This part is the base of a 1.7 m floor lamp and carries its stem. Heights are from the foot's underside.

- The stem ends in a flat face, 18 mm across, at 86 mm. An M10 stud hangs 79 mm down from it.
- The stud takes a 20 mm washer, 2 mm thick, a 0.5 mm spring washer and a nut, 16 mm across flats and 8.4 mm high. A socket must reach the nut from below, and nothing may touch the floor.
- A felt ring, 264 mm outside and 234 mm inside, is glued underneath.
- The head weighs 2.0 kg, centred 1,480 mm up; the stem weighs 1.1 kg, centred 270 mm up.
- The lamp must stand on a 6° slope and resist passing guests.
- Footprint within 300 mm, mass within 3.5 kg.
- It should sweep up into the stem in one line, in black.
- 1,500 a year; no large press dies.

The foot has to put weight low and still rise to an 18 mm neck. Grey iron, sand-cast over a core, does both with a pattern and a core box. Its 420 cm³ weighs 3.0 kg. With the felt's edge 132 mm from the axis and the lamp's centre of mass about 540 mm up, it tips at almost 14°.

The neck runs into a flare of 52 mm radius and then a shallow cone out to 270 mm. The hollow underside follows the cone, leaving about 6.5 mm of iron. The rim is 5 mm high, with 3° of draft and a 2 mm radius on top.

A 10.5 mm hole passes the stud. The nut's seat is 32 mm across, which leaves room for a socket, and 23 mm above the underside, so the nut stays 12 mm clear of it. Neck, rim and nut seat are turned after casting, then the foot is powder-coated.

CAD program (FreeCAD, mm):

```python
"""Foot. Neck, flare, shallow cone and rim of a tulip."""

from math import cos, radians, sin, tan
import FreeCAD as App
import Part
from FreeCAD import Vector

FOOT_D, FOOT_H, RIM_H, RIM_R = 270, 86, 5, 2
NECK_D, NECK_L = 18, 18
FLARE_R, FLARE_ANGLE = 52, 82
FOOT_DRAFT = 3
LAND_D, RECESS_D, RECESS_H = 232, 32, 23  # the rim that stands on the felt, and the nut's seat
HOLLOW, HOLLOW_R = [(RECESS_D / 2, 20), (40, 12), (112, 1.5)], 6  # (r, z) of the hollow underside
STUD_HOLE = 10.5
EDGE = 0.5


def flare(angle):
    """The point of the flare at an angle from its top."""
    return (neck + FLARE_R * (1 - cos(radians(angle))), FOOT_H - NECK_L - FLARE_R * sin(radians(angle)))


def corners(body, *points):
    """The circular edges of a turned body that run through the given profile points."""
    circles = [e for e in body.Edges if isinstance(e.Curve, Part.Circle)]
    return [e for e in circles if any(abs(e.Curve.Radius - r) < 0.01 for r, z in points)]


neck, rim = NECK_D / 2, FOOT_D / 2
edge = (rim - RIM_H * tan(radians(FOOT_DRAFT)), RIM_H)
arc = Part.Arc(*[Vector(r, 0, z) for r, z in (flare(FLARE_ANGLE), flare(FLARE_ANGLE / 2), flare(0))]).toShape()
points = [
    flare(0), (neck, FOOT_H), (0, FOOT_H), (0, RECESS_H), (RECESS_D / 2, RECESS_H),
    *HOLLOW, (LAND_D / 2, 0), (rim, 0), edge, flare(FLARE_ANGLE),
]
outline = Part.makePolygon([Vector(r, 0, z) for r, z in points])
profile = Part.Face(Part.Wire([arc] + outline.Edges))
foot = profile.revolve(Vector(0, 0, 0), Vector(0, 0, 1), 360)
foot = foot.makeFillet(RIM_R, corners(foot, edge))
foot = foot.makeFillet(HOLLOW_R, corners(foot, *HOLLOW[1:]))

# the stud hole, from the nut's seat up
seat = Vector(0, 0, RECESS_H)
sink_r = STUD_HOLE / 2 + EDGE
hole = Part.makeCylinder(STUD_HOLE / 2, FOOT_H, seat)
sink = Part.makeCone(sink_r, 0, sink_r / tan(radians(30)), seat)
result = foot.cut(hole.fuse(sink))
Part.show(result)
```
